The back of an impeller's hub needs closing for good, with the shaft passing through. The closure keeps grease in, dishwater out and the impeller on its shaft. Yearly need: 500,000.

Count from the hub's back edge, plus into the hub. The hub is acetal, 13.6 mm outside, with an 11.2 mm bore. The shaft is 3.95 mm and turns up to 225° against the hub at each start. A 4 x 1 mm O-ring seals it. A driver fixed to the shaft has its rear face at +1.5 and bears on your part when the impeller is pulled forward; leave it 0.2 mm of play. Behind the hub, the pump's fixed face is at -2.5, and play can bring it 0.75 mm nearer. Scraps can get in there, so leave at least 0.7 mm free at worst.

The hub is acetal, so I mould the cap in acetal too and weld it in by ultrasound. That needs no screw or glue and closes the hub all round.

The plug is moulded 11.7 mm across for the 11.2 mm bore. The extra 0.25 mm a side melts over a depth of 0.6 mm. The weld then covers π x 11.2 x 0.6 = 21 mm². The plug's end tapers to 10.4 mm to find the bore.

It reaches 1.3 mm in, 0.2 mm short of the driver. The O-ring sits in a 5.45 mm groove open toward the driver, which leaves 0.75 mm for the 1 mm cord. The rim is 0.9 mm thick, so 1.6 mm stays free behind it, or 0.85 mm at worst. The 4.11 mm bore clears the shaft by 0.08 mm a side.

The part in CadQuery (millimetres):

```python
"""Hub cap. Welded into the hub, it keeps the impeller on the shaft and the grease in; drawn as moulded, with the stock that the weld melts"""

import cadquery as cq

SHAFT_D = 3.95
CUP_R = 6.8
CHAMBER_R = 5.6
HUB_PLAY = 0.16
CAP_T, CAP_PLUG, CAP_RING_CORD, CAP_GROOVE_D = 0.9, 1.3, 1, 5.45
WELD_STOCK, WELD_DEPTH = 0.25, 0.6  # the cap's shear joint: so much a side melts, over that depth


bore, groove, plug = (SHAFT_D + HUB_PLAY) / 2, CAP_PLUG - 1.3 * CAP_RING_CORD, CHAMBER_R + WELD_STOCK
cap = (
    cq.Workplane("XZ")
    .polyline([(bore, -CAP_T + 0.3), (bore + 0.3, -CAP_T), (CUP_R, -CAP_T), (CUP_R, 0), (plug, 0), (plug, WELD_DEPTH), (CHAMBER_R - 0.4, CAP_PLUG),
               (CAP_GROOVE_D / 2, CAP_PLUG), (CAP_GROOVE_D / 2, groove), (bore, groove)])
    .close()
    .revolve(360, (0, 0, 0), (0, 1, 0))
)

result = cap
```
